Studs come down a chute one on top of the other, and we need a slider that takes one at a time to a lifter. A stud is 24 across and 20 high over its thin spigot, which points up; the queue weighs 0.7 kg and must stay put while the slider is away.

Datum: the channel floor under the chute, x toward the lifter.
- Channel: 36 wide, cover 20.3 above the floor, front end at x 92.5 with 4.5 mm corners.
- Lifter: a 13.9 mm pin, up through the floor at x 75, lifting the stud out.
- Air cylinder behind: M6 rod 7 above the floor, lock nut face at x -89.2 at rest, 12 mm of thread beyond it, 75 mm stroke, 121 N.
- A light sensor looks across at x 0, 10 above the floor.

It runs dry, two shifts a day. Two a machine, 24 a year.

Running dry in a metal channel for two shifts calls for acetal, milled from bar; 24 a year don't pay for a mould.

The block is 20 high, the same as a stud, so the next stud rests level with its top and the slider can shear past. A 24.5 mm hole straight through is the pocket: the stud stands on the channel floor, and the lifter comes up through the same hole.

The back does the second job. When the pocket is 75 mm forward, the block still reaches 14.2 mm behind the chute's centre, past the next stud's 12 mm radius, so the queue can't drop. The nose ends 16 mm ahead of the pocket's centre and stops 1.5 mm short of the channel's end.

Width is 35.7, for 0.3 play, and 5 mm corners clear the channel's. The rod screws into an M6 thread in the back. A 4.5 mm cross hole lets the sensor see into the pocket.

CAD program (FreeCAD, mm):

```python
"""Shuttle."""

import math
import FreeCAD as App
import Part
from FreeCAD import Vector

UP = Vector(0, 0, 1)
XN = Vector(-1, 0, 0)
YN = Vector(0, -1, 0)


def both(v):
    return (-v, v)


PITCH = {3: 0.5, 4: 0.7, 5: 0.8, 6: 1, 8: 1.25, 10: 1.5, 12: 1.75, 16: 2, 20: 2.5}  # ISO 261, coarse
NUTS = {4: (7, 3.2), 5: (8, 4.7), 6: (10, 3), 8: (13, 4), 10: (16, 5), 12: (17, 4), 16: (24, 8), 20: (30, 10), 22: (27, 4)}  # across flats, height
NESTS = 12
STEP = 360 / NESTS
R_OUTER = 250
R_INNER = R_OUTER * math.cos(math.radians(STEP))
STUD_L = 14
STUD_BORE = 24.5
SPIGOT_L = 6
ROUND = {  # bore: barrel, cap diameter, cap length, nose, nose length, rod, rod's stand-out, thread length, length less stroke
    16: (17.3, 20, 12, 16, 17, 6, 22, 16, 52),
    25: (26.5, 30, 17, 22, 22, 10, 28, 22, 64),
}
ROD_THREAD = {bore: row[7] for bore, row in ROUND.items()}
ROD_NUT = {bore: row[6] + 1 for bore, row in ROUND.items()}
NOSE_NUT, CLOCKING = {16: (22, 6), 25: (27, 7)}, 0.75  # across flats, height; half a turn either way brings the ports round, and the nut locks them there
NOSE_GAP = {bore: h + CLOCKING for bore, (_, h) in NOSE_NUT.items()}
ROD_SEAT = {bore: ROD_NUT[bore] + NUTS[row[5]][1] - NOSE_GAP[bore] for bore, row in ROUND.items()}  # from the mounting face to what the rod carries, which a thin nut locks
DECK_X = (-400, -190)
SHUTTLE_STROKE = 75
LIFT_X = -R_INNER
FOOT_X = LIFT_X - SHUTTLE_STROKE
SHUTTLE_H, SHUTTLE_W, SHUTTLE_NOSE, SHUTTLE_PLAY = STUD_L + SPIGOT_L, 36, 16, 0.3
ESCAPEMENT_X = (DECK_X[0], -195)
SHUTTLE_ROD = 7
FIBRE_Z = 10


def holes(points, way, d, depth):
    """Holes into a face that looks along way. A tapped hole is drawn at its thread's size."""
    return [Part.makeCylinder(d / 2, depth, Vector(*point), way * -1) for point in points]


def blind(points, way, m, reach):
    """Tapped blind holes for screws that go in by reach, with room for the tap's lead."""
    return holes(points, way, m, reach + 3.5 * PITCH[m])


def plate(xs, ys, t, corner=2):
    box = Part.makeBox(xs[1] - xs[0], ys[1] - ys[0], t, Vector(xs[0], ys[0], 0))
    uprights = [e for e in box.Edges if e.BoundBox.ZLength > t / 2]
    return box.makeFillet(corner, uprights)


back, w = ESCAPEMENT_X[0] + ROD_SEAT[16] - FOOT_X, SHUTTLE_W - SHUTTLE_PLAY
shuttle = plate((back, SHUTTLE_NOSE), both(w / 2), SHUTTLE_H, 5)
shuttle = shuttle.cut(holes([(0, 0, SHUTTLE_H)], UP, STUD_BORE, SHUTTLE_H))
shuttle = shuttle.cut(blind([(back, 0, SHUTTLE_ROD)], XN, 6, ROD_THREAD[16]))
shuttle = shuttle.cut(holes([(0, -w / 2, FIBRE_Z)], YN, 4.5, w))  # the fibre sensor looks through here

result = shuttle
Part.show(result)
```
